This part closes the underside of a low rack vehicle's middle bay and carries about 57 kg of equipment; 150 are needed a year. From the vehicle's centre, with x across and y along, it lies under steel partitions whose outer faces stand at x ±230 and cross ribs whose outer faces stand at y ±288. The battery simply stands on it, but a gearbox is bolted down with M8 at x -150 and 60, y -232 and -122, and must slide from 2 mm left to 10 mm right of there. A pump takes M8 at (0, 199) and (0, 259). Smaller boxes take M5 at x ±41 and ±151, y 331, and at x -188, -78, 72 and 182, y -332. Pipe fittings from x ±205 outward, at y ±340, must come out downward past it. Its top lies 18 mm above the rails, and bolt heads below it need 6 mm.

The equipment rests between walls that stiffen the plate every few hundred millimetres, so 4 mm of laser-cut S355 is enough. With 6 mm of bolt heads, that still leaves 8 mm above the rails.

The middle is 472 x 586 mm. It reaches 6 mm past the partitions and 5 past the ribs, which gives each weld a ledge. Beyond the ribs the boxes still need support, so two tongues run on to y ±360. They are only 408 mm wide: their edges at x ±204 leave 1 mm beside the pipe fittings, which can then drop straight out.

The gearbox gets four slots 9 mm wide that let its bolts move 12 mm. The other holes are round, 9 mm for M8 and 5.5 mm for M5, so every bolt goes in from below. All of them are cut with the outline. The plate is zinc plated with the frame after welding.

CAD program (CadQuery, mm):

```python
"""Floor. z = 0 is its underside, 14 above the rails."""

import cadquery as cq

PLATE = 10
INNER_RIB_Y = 283
PARTITION_X, PARTITION_T = 222, 8
FLOOR_T, FLOOR_Y, FLOOR_END_X = 4, 360, 204  # narrow at its ends, so that the pipe fittings come out downward
GEARBOX_FEET = [(x, y) for x in (-150, 60) for y in (-232, -122)]
TAKE_UP, TAKE_UP_LEFT = 12, 10  # the gearbox slides 12 along x in all, 10 of it towards +x
DIVIDER_AT = (96, 331)
PUMP_Y = 229
DRIVE_AT, CONVERTER_AT = (127, -332), (-133, -332)
SIDES = (-1, 1)
CORNERS = [(sx, sy) for sy in SIDES for sx in SIDES]


def grid(across, along, at=(0, 0)):
    """The corners of a rectangle; a side of 0 leaves a pair."""
    return sorted({(at[0] + sx * across / 2, at[1] + sy * along / 2) for sx, sy in CORNERS})


def both(points):
    """The points and their mirror images across x = 0."""
    return [*points, *((-p[0], *p[1:]) for p in reversed(points))]


def moved(points, at):
    return [(x + at[0], y + at[1]) for x, y in points]


PUMP_FEET, DIVIDER_FEET, BOX_FEET = grid(0, 60), grid(110, 0), grid(110, 0)
FLOOR_BOLTS = {8: moved(PUMP_FEET, (0, PUMP_Y)),
               5: both(moved(DIVIDER_FEET, DIVIDER_AT)) + moved(BOX_FEET, DRIVE_AT) + moved(BOX_FEET, CONVERTER_AT)}

ends = (
    cq.Workplane("XY")
    .rect(2 * FLOOR_END_X, 2 * FLOOR_Y)
    .extrude(FLOOR_T)
    .edges("|Z")
    .fillet(6)
)

floor = (
    cq.Workplane("XY")
    .rect(2 * (PARTITION_X + PARTITION_T + 6), 2 * (INNER_RIB_Y + PLATE))
    .extrude(FLOOR_T)
    .edges("|Z")
    .fillet(4)
    .union(ends)
    .faces(">Z")
    .workplane(origin=(0, 0, FLOOR_T))
    .pushPoints(moved(GEARBOX_FEET, (TAKE_UP_LEFT - TAKE_UP / 2, 0)))
    .slot2D(TAKE_UP + 9, 9)
    .cutThruAll()
)

for d, clear in ((8, 9), (5, 5.5)):
    floor = (
        floor.faces(">Z")
        .workplane(origin=(0, 0, FLOOR_T))
        .pushPoints(FLOOR_BOLTS[d])
        .hole(clear)
    )

result = floor
```
